This is the fixed end of a robot arm, and the way in for its cables. Datum: centre of the sole, z up.

- Below: flat steel seat, 290 across, but its middle, 160 across, stands 2 proud; M12 threads on a 250 circle at 45°, screwed from above; two 8 mm dowels at y ±125, 10 proud, the one at y −125 a diamond pin that locates along x only.
- Round the seat: a deck sheet with a 294 hole, its top level with the seat. It runs on under the cable side.
- Above, at z 142: a torque sensor with a 60 pilot, eight M10 screws reaching 20 down on a 104 circle, an 8 mm dowel on it at 22.5°, and a 6 mm lead hole at x −75.5. Cables rise through the middle.
- A ring of 217 bore is bonded round the top 18 mm, on a 222 shoulder.
- At x −185: a cable plate, 116 × 84, M4 at y ±52, z 13 and 77. Its connector (60 × 35, z 32) and air fitting (z 65) need room behind.
- A hood, 172 × 123 inside, covers the cable side.
- 1.53 kN m of tilt or twist; wiped down.
- 20 a year.

A flared hollow body with a side box is a casting's shape; welded, it would be many pieces. Ductile iron is stiff and takes threads well, and weight does no harm in a part that stands still. It is sand-cast on one core, then machined at sole, top and cable end.

The top is a 20 mm slab, so the M10 screws have two diameters of thread. Below it the wall is thick at the waist and thins to 12 mm at the sole. At the waist 1.53 kN m makes only about 3 MPa, so stiffness and casting govern.

The M12 screws sit in 22 mm recesses, on 20 mm of iron. The worst one sees about 3.6 kN from tilt.

The box is 124 wide and 90 high, so it fits under the hood. Its 72 × 62 mm window spans connector and air fitting, and stays inside the four M4 threads. The spigot is 216.94 mm, which leaves 0.06 for the ring's adhesive.

One miss: the box's underside is level with the sole, and reaches 40 mm past the seat, over the deck. With no gap there, a sheet that lies slightly high meets the box before the foot is down on its seat. Outside the 290 circle the box must be milled 2 mm shorter from below; the hood covers that gap.

CAD program (CadQuery, mm):

```python
"""Foot."""

import math
import cadquery as cq

PITCH = {2.5: 0.45, 3: 0.5, 4: 0.7, 5: 0.8, 6: 1, 8: 1.25, 10: 1.5, 12: 1.75}
CLEAR = {2.5: 2.9, 3: 3.4, 4: 4.5, 5: 5.5, 6: 6.6, 8: 9, 10: 11, 12: 13.5}
TAP_DRILL = {2.5: 2.05, 3: 2.5, 4: 3.3, 5: 4.2, 6: 5, 8: 6.8, 10: 8.5, 12: 10.2}
LEAD_IN = 0.5
BOND = 0.06
HUB_SCREWS = 8
DOWEL_ANGLE = 22.5
HUB, HUB_CIRCLE, HUB_SCREW, RECESS, PILOT, DOWEL, LEAD = 128, 104, (10, 30), 174, 60, (8, 20), 6
SLAB = 2 * HUB_SCREW[0]
SPOKE_CIRCLE = (HUB + RECESS) / 2
FOOT_D, FOOT_RIM, FOOT_WAIST, FOOT_WAIST_AT, FOOT_HEIGHT, FOOT_FACE = 290, 18, 222, 96, 124, 142
FOOT_ROOM = [(266, 0), (226, 36), (196, 66), (172, FOOT_FACE - SLAB)]  # the wall thickens toward the riser
FOOT_CIRCLE, FOOT_SCREW, FOOT_SEAT, FOOT_RECESS, FOOT_BOSS, FOOT_DOWEL = 250, (12, 40), 20, 22, 40, (8, 20)
FOOT_BOX, FOOT_BOX_WALL, FOOT_BOX_END = (185, 124, 90), 10, 12  # reach toward -x, width, height
FOOT_WINDOW, FOOT_WINDOW_CORNER, FOOT_WINDOW_AT = (72, 62), 9, 43
CONNECTOR_PLATE, CONNECTOR_PLATE_SCREW, CONNECTOR_PLATE_SCREWS, CONNECTOR_PLATE_AT = (116, 84, 6), (4, 12), (104, 64), 45
RING_BORE = 217


def circle(diameter, count, start=0):
    """Points evenly round a bolt circle."""
    return on_circle(diameter, [start + 360 * k / count for k in range(count)])


def on_circle(diameter, angles):
    return [(diameter / 2 * math.cos(math.radians(a)), diameter / 2 * math.sin(math.radians(a))) for a in angles]


def drill_depth(size, thread):
    return thread + 3 * PITCH[size]


def foot_body():
    """The flared outside of the foot, with the connector box."""
    reach, width, height = FOOT_BOX
    flare = (
        cq.Workplane("XZ")
        .moveTo(FOOT_D / 2 - 0.5, FOOT_RIM)
        .lineTo(FOOT_D / 2, 0)
        .lineTo(0, 0)
        .lineTo(0, FOOT_HEIGHT)
        .lineTo(FOOT_WAIST / 2, FOOT_HEIGHT)
        .lineTo(FOOT_WAIST / 2 + 1, FOOT_WAIST_AT)
        .tangentArcPoint((FOOT_D / 2 - 0.5, FOOT_RIM), relative=False)
        .close()
        .revolve(360, (0, 0, 0), (0, 1, 0))
    )
    top = width / 2 - height / math.tan(math.radians(88))
    box = (
        cq.Workplane("YZ")
        .polyline([(-width / 2, 0), (width / 2, 0), (top, height), (-top, height)])
        .close()
        .extrude(-reach)
        .edges("|X and >Z")
        .fillet(10)
    )
    return flare.union(box)


def foot_room():
    reach, width, height = FOOT_BOX
    profile = [(0, -10), (FOOT_ROOM[0][0] + 1, -10), *FOOT_ROOM, (0, FOOT_ROOM[-1][1])]
    room = (
        cq.Workplane("XZ")
        .polyline([(d / 2, z) for d, z in profile])
        .close()
        .revolve(360, (0, 0, 0), (0, 1, 0))
    )
    length = reach - FOOT_BOX_END
    box_room = (
        cq.Workplane("XY", origin=(-length / 2, 0, -10))
        .rect(length, width - 2 * FOOT_BOX_WALL)
        .extrude(height - FOOT_BOX_WALL + 10, taper=2)
    )
    boss = cq.Solid.makeCone(FOOT_BOSS / 2 - 2, FOOT_BOSS / 2 + 2, FOOT_WAIST_AT)
    bosses = (
        cq.Workplane("XY", origin=(0, 0, -10))
        .pushPoints(circle(FOOT_CIRCLE, 4, 45) + on_circle(FOOT_CIRCLE, (90, 270)))
        .eachpoint(lambda loc: boss.moved(loc), True)
    )
    return room.union(box_room).cut(bosses)


def connector_face():
    """The end of the foot's box: z outward, y up."""
    return cq.Workplane(cq.Plane(origin=(-FOOT_BOX[0], 0, 0), xDir=(0, -1, 0), normal=(-1, 0, 0)))


def connector_plate_thread():
    size, length = CONNECTOR_PLATE_SCREW
    return length - CONNECTOR_PLATE[2] + 2 * PITCH[size]


riser = (
    cq.Workplane("XY", origin=(0, 0, FOOT_HEIGHT - 1))
    .circle((RING_BORE - BOND) / 2)
    .extrude(FOOT_FACE - FOOT_HEIGHT + 1)
    .faces(">Z")
    .edges()
    .chamfer(LEAD_IN)
)
foot = foot_body().union(riser).cut(foot_room())

# The machining that takes a drive's torque sensor.
foot = (
    foot.copyWorkplane(cq.Workplane("XY", origin=(0, 0, FOOT_FACE)))
    .pushPoints([(0, 0)])
    .cskHole(PILOT, PILOT + 2 * LEAD_IN, 90)
    .pushPoints(circle(HUB_CIRCLE, HUB_SCREWS))
    .hole(HUB_SCREW[0])
    .pushPoints(circle(HUB_CIRCLE, 1, DOWEL_ANGLE))
    .hole(DOWEL[0])
    .pushPoints([(-SPOKE_CIRCLE / 2, 0)])
    .hole(LEAD)
)

foot = (
    foot.copyWorkplane(cq.Workplane("XY", origin=(0, 0, FOOT_HEIGHT)))
    .pushPoints(circle(FOOT_CIRCLE, 4, 45))
    .cboreHole(CLEAR[FOOT_SCREW[0]], FOOT_RECESS, FOOT_HEIGHT - FOOT_SEAT)
)
dowel_holes = (
    cq.Workplane("XY")
    .pushPoints(on_circle(FOOT_CIRCLE, (90, 270)))
    .circle((FOOT_DOWEL[0] + 0.03) / 2)
    .extrude(FOOT_DOWEL[1] / 2 + 3)
)
window = (
    connector_face()
    .center(0, FOOT_WINDOW_AT)
    .rect(*FOOT_WINDOW)
    .extrude(-FOOT_BOX_END - 4)
    .edges("|X")
    .fillet(FOOT_WINDOW_CORNER)
)
foot = foot.cut(dowel_holes).cut(window)

size, thread = CONNECTOR_PLATE_SCREW[0], connector_plate_thread()
for diameter, depth in ((size, thread), (TAP_DRILL[size], drill_depth(size, thread))):
    foot = foot.cut(
        connector_face()
        .center(0, CONNECTOR_PLATE_AT)
        .rarray(*CONNECTOR_PLATE_SCREWS, 2, 2)
        .circle(diameter / 2)
        .extrude(-depth)
    )

result = foot
```
